Needed: the spring that turns a belt tensioner's arm, 100,000 a year, in a closed cup at -40 to 120 °C.

It is wound up 41° at assembly, and the arm winds it up to 30° further, clockwise seen from the front. We want at least 29 N m after 56° and no more than 50 N m after 71°.

Datum: pivot axis; z 0 at the arm's front, negative to the engine; angles anticlockwise from the arm, seen from the front, as the arm stands after those 41°. Its front end then pushes anticlockwise on a heel at 180°, its rear end on a step at 270°, both across radius 22.5 to 30. The arm's seat is at z -11.5 and the cup's floor at z -53.8. Inside is a 42.7 mm core, outside a 63 mm wall. A quarter turn before the front end it must press outward on a damper shoe, whose inner face has a radius of 29.6 mm. A quarter turn from the rear end, a cradle of the same radius, 8 mm high on the cup's floor, backs the coil.

A torsion coil of chrome-silicon spring wire fits the ring-shaped room. It is wound right-hand, so that lifting the arm opens it and drives it outward against the shoe. Once it is wound up 41°, its 52 mm mean diameter puts the 7.14 mm wire on the shoe's face.

With 4.75 turns the ends then fall at 270° and 180°. The fitted pitch of 7.4 mm leaves 0.26 mm between turns and fills the 42.3 mm between the seats. The rate is 206,000 x 7.14⁴/(64 x 52 x 4.75) = 33.9 N m per radian: 33 N m after 56° and 42 N m after 71°.

The model shows the spring free, as it is coiled, with its rear end at 270° and its front end at 221°, 41° short of its fitted place. Coiled to the fitted shape, it would give nothing after those 41° and only 9 N m at 15° of lift, where at least 29 N m is needed. So the free coil has 4.75 + 41/360 = 4.86 turns at 52 x 4.75/4.86 = 50.8 mm mean diameter. The wire is as long as in the fitted shape, so the rate stays, and the free coil clears the core by 0.5 mm all round.

Its free pitch is 7.4 x 4.75/4.86 = 7.23 mm, as at 7.4 mm the added part of a turn would make it 0.8 mm too long for its seats. The free turns lie 0.09 mm apart, and winding up opens them to the 0.26 mm.

Stress at 42 N m is 1,310 MPa with curvature. Another turn, which makes 5.86 in the free coil, would need wire under 6.2 mm, which gives only about 15 N m after 56°.

The ends are plain, cut to butt on heel and step. Heat treatment, shot peening and zinc flake follow coiling; fatigue life is to be tested.

The model, in FreeCAD:

```python
"""Spring, drawn free, as it is coiled; wound up 41 degrees at assembly, it has 4.75 turns. Wound right-hand with plain ends, so that the belt's load opens the coils against the damper."""

import FreeCAD as App
import Part
from FreeCAD import Vector

WEB_BACK = -11.5
WIRE = 7.14
COIL_R = 26
PITCH = 7.4
TURNS = 4.75
WIND_UP = 41  # at assembly; 0 draws the spring as fitted
FREE_TURNS = TURNS + WIND_UP / 360
FREE_R = COIL_R * TURNS / FREE_TURNS  # the wire's length stays
FREE_PITCH = PITCH * TURNS / FREE_TURNS  # the coil's height stays
FRONT_END = 180  # spring and belt push the arm's pivot the same way, so its two bushings bear on one side and share the load
REAR_END = (FRONT_END - 360 * TURNS) % 360
CUP_FLOOR = WEB_BACK - WIRE - PITCH * TURNS

path = Part.Wire(Part.makeHelix(FREE_PITCH, FREE_PITCH * FREE_TURNS, FREE_R))
profile = Part.Wire(Part.Circle(Vector(FREE_R, 0, 0), Vector(0, -1, 0), WIRE / 2).toShape())
spring = path.makePipeShell([profile], True, True)  # solid, Frenet
spring.Placement = App.Placement(
    Vector(0, 0, CUP_FLOOR + WIRE / 2),
    App.Rotation(Vector(0, 0, 1), REAR_END),
)

result = spring
Part.show(result)
```
